A toy winch is turned by a flat crank arm, and this piece, joined to the arm for good, holds it on the 4 mm shaft; a child must be able to take the crank off the shaft with a small key. The arm is 1.2 mm thick and has a 6.6 mm hole with two flats 5.8 mm apart. From the arm's inner face as datum, the shaft ends 0.7 mm behind it, and a fixed screw head stands 8.8 mm behind it. Raising the heaviest load takes 33 N mm. The piece turns close to fingers, so nothing may stick out of it. 20,000 a year.

A torque of 33 N mm is only about 16 N at the shaft's surface, which one M4 set screw holds easily. Its thread must survive many tightenings, and the arm's joint must never come loose. Die-cast zinc can be tapped and riveted, where a plastic thread would wear.

The body is 10 mm across and 6.5 mm long, which leaves 2.3 mm to the fixed screw head. A flat pad 6.1 mm from the axis gives the thread 4 mm of length, so a 4 mm set screw ends flush.

A spigot with two flats fills the arm's hole and keys it. Its end is spun over to a rim 7.6 mm across and 0.8 mm high. The wall between the flats and the 4.1 mm bore is 0.85 mm. The outside has 1° of draft.

The model, in CadQuery:

```python
"""Crank hub."""

import math

import cadquery as cq

THREAD = 4
DRAFT = 1
LEAD_IN = 0.3
ARM_T = 1.2
HUB_D, HUB_BORE, HUB_LENGTH, HUB_PAD_W, HUB_PAD_AT = 10, 4.1, 6.5, 7, 6.1
SPIGOT_D, SPIGOT_FLAT, HUB_RIM_D, HUB_RIM_H = 6.6, 2.9, 7.6, 0.8
RIVET_PLAY = 0.15  # the spigot is so much under the arm's hole until riveting swells it


def hub_outline(z, inset=0):
    # Round hub with a flat pad on its +y side
    r = HUB_D / 2 - inset
    x = HUB_PAD_W / 2 - inset
    y = HUB_PAD_AT - inset
    corner = math.sqrt(r**2 - x**2)
    return (
        cq.Workplane("XY", origin=(0, 0, z))
        .moveTo(x, corner)
        .lineTo(x, y)
        .lineTo(-x, y)
        .lineTo(-x, corner)
        .threePointArc((0, -r), (x, corner))
        .close()
        .val()
    )


def spigot(length, play=0):
    # Two flats key the hub in the crank arm
    flats = cq.Workplane("XY").rect(SPIGOT_D, 2 * SPIGOT_FLAT - play).extrude(length)
    return cq.Workplane("XY").circle((SPIGOT_D - play) / 2).extrude(length).intersect(flats)


spigot_length = ARM_T
riveted = True
tapped = True

inset = HUB_LENGTH * math.tan(math.radians(DRAFT))
body = cq.Solid.makeLoft([hub_outline(-HUB_LENGTH, inset), hub_outline(0)], True)
hub = cq.Workplane(obj=body).union(spigot(spigot_length, 0 if riveted else RIVET_PLAY))
if riveted:
    rim = (
        cq.Workplane("XY", origin=(0, 0, spigot_length))
        .circle(HUB_RIM_D / 2)
        .extrude(HUB_RIM_H)
        .faces(">Z")
        .edges()
        .fillet(HUB_RIM_H / 2)
    )
    hub = hub.union(rim)
hub = hub.faces(">Z").workplane(origin=(0, 0, 0)).hole(HUB_BORE)
hub = (
    hub.faces("<Z")
    .edges("%CIRCLE")
    .edges(cq.selectors.RadiusNthSelector(0))
    .chamfer(LEAD_IN)
)
if tapped:
    hub = hub.cut(
        cq.Workplane("ZX").center(-HUB_LENGTH / 2, 0).circle(THREAD / 2).extrude(HUB_D)
    )

result = hub
```
